Lower skin of a robot's welded inner arm, 120 a year.

- Datum: root flange face x = 0; arm's middle y = 0.
- Side walls 256 mm apart inside. At the root the upper skin is 310 mm above, at x = 437 about 290 mm.
- Elbow axis at x = 809. A reducer and a loop of leads hang through here and need 230 mm in diameter.
- A stop peg, 50 mm square and set on its diagonal, passes through at x = 554. It is welded in.
- Above the skin, a bar of full width covers x = 499 to 609. A cable clamp stands on it at x = 514, 105 mm from the middle, and a fitter must reach it from below.
- Bending: 3.7 kN m at the root, 2 kN m at x = 650; this side is in compression.
- Dusty hall.

Everything here is flat, so one laser-cut S235 sheet of 760 × 256 × 4 mm does it.

Its end is cut out to a 244 mm circle about the elbow axis, 7 mm clear of the leads and reducer all round. The peg's square hole is 50.3 mm, a slip fit for welding.

For the cable clamp I add a hand hole of 90 × 140 mm at x = 437. It ends at x = 482, which leaves room for the tips of a cover's screws before the bar at 499. Its corners have 30 mm radii, and four M4 threads hold the cover.

Short of the elbow's cutout, that hole is the weakest section. The moment there is about 2.55 kN m; over 0.29 m that makes 8.8 kN in the remaining 116 × 4 mm, or 19 MPa if the side walls are left out of account. So the hole needs no frame round it.

CAD program (build123d, mm):

```python
"""Arm bottom."""

from build123d import *

def grid(x, y):
    """Four places, mirrored about both axes."""
    return [(i * x, j * y) for i in (-1, 1) for j in (-1, 1)]


def about(centre, spots):
    return [(centre[0] + x, centre[1] + y) for x, y in spots]


COLUMN_D = 420
FACE_Y = -COLUMN_D / 2
PAD_T = 10
PAD_Y = FACE_Y - PAD_T
BLOCK_H = 55
CARRIAGE_T = 15
BLOCK_SEAT_DEEP = 2
CARRIAGE_Y = PAD_Y - BLOCK_H + BLOCK_SEAT_DEEP  # its back
CARRIAGE_FRONT = CARRIAGE_Y - CARRIAGE_T
INNER_REACH = 1115
ARM_W = 264
ARM_WALL = 4
ARM_SKIN = 4
ARM_INSIDE = ARM_W - 2 * ARM_WALL
ROOT_T = 18
ROOT_Y = CARRIAGE_FRONT - ROOT_T
ARM_L = INNER_REACH + ROOT_Y
BOTTOM_L = 760
ELBOW_STOP_R = 255
PEG = 50
PEG_HOLE = PEG + 0.3
HAND_HOLE = (90, 140)
HAND_HOLE_X = 437
HAND_SCREWS = grid(50, 75)
ELBOW_HUB_D = 244


def holes(spots, d):
    """Through holes along z."""
    with Locations(*spots):
        Hole(d / 2)


with BuildPart() as plate:
    with BuildSketch():
        Rectangle(BOTTOM_L, ARM_INSIDE, align=(Align.MIN, Align.CENTER))
        with Locations((ARM_L, 0)):
            Circle(ELBOW_HUB_D / 2, mode=Mode.SUBTRACT)
        with Locations((ARM_L - ELBOW_STOP_R, 0)):
            Rectangle(PEG_HOLE, PEG_HOLE, rotation=45, mode=Mode.SUBTRACT)
        with Locations((HAND_HOLE_X, 0)):
            RectangleRounded(*HAND_HOLE, 30, mode=Mode.SUBTRACT)
    extrude(amount=ARM_SKIN)
    holes(about((HAND_HOLE_X, 0), HAND_SCREWS), 4)

result = plate.part
```
